A toy robot's driven wheel must let go when a child shoves the toy, before the gears strip.

Datum: wheel's middle plane, z away from the gear case; mm.
- Clutch star, of acetal, fixed to the axle: 10.8 across from z 1 to 4, with 24 square V notches 0.6 deep. Its sleeve, 6 across, runs from z −4 to 4.
- Gear case: a collar 9 across, with its face at z −4.2, takes side thrust.
- Rubber tyre: 8 wide, 24 bore as moulded, with an inner groove 3 wide and 0.6 deep. It may be stretched by up to 5%.

The wheel must pass on the motor's 45 N·mm in either direction and slip well below 170. It carries up to 20 N. It should need no separate spring. Two for each toy, 120,000 a year.

The spring has to be part of the hub, so the material must flex again and again and slide on itself: acetal, injection moulded.

Two leaves cross the hub as chords, 0.8 thick, 3 wide and about 17.5 long between their ends in the rim. The radii at their ends leave about 16.7 of that free to bend. Each leaf has a 45° detent that sits 0.35 inside the star's edge. Lifting it out takes about 4.9 N. On two leaves at 5.2 radius that makes 76 N·mm at a friction of 0.2 and 95 at 0.3, above 45 and well below 170. Tests must confirm it. The leaves are symmetrical, so both directions slip alike.

Each slip strains the leaves' ends by about 1.2%. From sharp corners acetal cracks when it flexes again and again, so all eight corners where the leaves meet the rim have a radius of 0.4, half a leaf's thickness.

Windows in the web let the mould reach under the leaves without a sliding core. The hub turns on the sleeve in a 6.1 bore, and its 9 mm boss runs against the collar with 0.2 of room.

The rim is 25 across, so the tyre is stretched by 4%, and a ridge fills its groove.

CAD program (build123d, mm):

```python
"""Wheel hub. The ridge round its rim keeps the tyre on. Its two leaves give way and let it slip on the star when the robot is pushed."""

import math
from build123d import *

SKIN = 1.6  # the rim's wall
DRAFT = 0.6
WHEEL_WIDE = 8
HUB_D, HUB_RIDGE, HUB_BOSS = 25, (0.6, 3), 9
STAR_R = 5.4
STAR_WIDE = 3
STAR_NOTCH = 0.6
SLEEVE = 6
SLEEVE_PLAY = 0.1
LEAF, LEAF_Y, DETENT, LEAF_WINDOW = 0.8, 6.3, 0.35, (4.8, 7.8)  # the hub's two leaves; their detents ride out of the notches at about 76 to 95 N mm, depending on friction
LEAF_ROOT = 0.4  # the radius in the corners where the leaves meet the rim, against cracks
TIGHT = 0.02
END_FLOAT = 0.15
SIDES = (1, -1)  # the leaves' windows lie at +y and -y
UP = (0, 0, 1)
DOWN = (0, 0, -1)


def lean(length, draft=DRAFT):
    return length * math.tan(math.radians(draft))


def pillar(at, way, length, d, draft=DRAFT):
    """A boss or a hole, d across at its start and widening by its draft."""
    place = Plane(at, z_dir=way)
    return Solid.make_cone(d / 2, d / 2 + lean(length, draft), length, place) if draft else Solid.make_cylinder(d / 2, length, place)


def bore(z0, z1, d):
    """A hole along z with a lead-in at each end."""
    return [pillar((0, 0, z0), UP, z1 - z0, d, 0), pillar((0, 0, z0), UP, 0.3, d + 0.4, -40), pillar((0, 0, z1), DOWN, 0.3, d + 0.4, -40)]


def rim_line(radius):
    """Half of the hub's rim, from its edge to the middle of the ridge."""
    high, wide = HUB_RIDGE
    return [(radius - 0.4, WHEEL_WIDE / 2), (radius, WHEEL_WIDE / 2 - 0.4), (radius + 0.05, wide / 2), (radius + high, wide / 2 - high), (radius + high + 0.02, 0)]


def leaf_windows(z0, z1, grow=0):
    """The slots in the hub's web under its leaves."""
    inner, outer = LEAF_WINDOW
    with BuildSketch(Plane.XY.offset(z0)) as windows:
        Circle(HUB_D / 2 - SKIN - 0.1 + grow)
        with Locations(*[(0, s * (inner + outer) / 2) for s in SIDES]):
            Rectangle(HUB_D, outer - inner + 2 * grow, mode=Mode.INTERSECT)
    return [Solid.extrude(face, (0, 0, z1 - z0)) for face in windows.sketch.faces()]


rim, boss, half = HUB_D / 2, HUB_BOSS / 2, WHEEL_WIDE / 2
under_star, nose = half - STAR_WIDE - END_FLOAT, STAR_R - STAR_NOTCH - TIGHT
with BuildPart() as hub:
    with BuildSketch(Plane.XZ):
        Polygon((0, under_star), (0, -half), (boss - 0.1, -half), (boss, -SKIN / 2), (rim - SKIN - 0.1, -SKIN / 2), (rim - SKIN, -half), *((r, -z) for r, z in rim_line(rim)),
                *rim_line(rim)[-2::-1], (rim - SKIN, half), (rim - SKIN - 0.1, under_star - 0.2), (boss, under_star - 0.2), (boss - 0.1, under_star), align=None)
    revolve(axis=Axis.Z)
    add(leaf_windows(-half, half - STAR_WIDE), mode=Mode.SUBTRACT)
    with BuildSketch(Plane.XY.offset(half)) as leaves:
        with Locations((0, LEAF_Y)):
            Rectangle(HUB_D, LEAF_WINDOW[1] - LEAF_WINDOW[0])
        Circle(rim - SKIN - 0.1, mode=Mode.SUBTRACT)  # this leaves a low pad on the drafted rim at each end, for the radii to run into
        with Locations((0, LEAF_Y)):
            Rectangle(HUB_D, LEAF)
        fillet([v for v in leaves.vertices() if abs(v.Y - LEAF_Y) < LEAF and abs(v.X) < rim - SKIN], LEAF_ROOT)
        flank = [(STAR_R - DETENT - nose, STAR_R - DETENT), (LEAF_Y - LEAF / 2 - nose, LEAF_Y - LEAF / 2)]
        Polygon(*flank, *((-x, y) for x, y in flank[::-1]), align=None)
        Circle(rim - SKIN / 2, mode=Mode.INTERSECT)
        mirror(about=Plane.XZ)
    extrude(amount=-STAR_WIDE)
    add(bore(-half, under_star, SLEEVE + SLEEVE_PLAY), mode=Mode.SUBTRACT)

result = hub.part
```
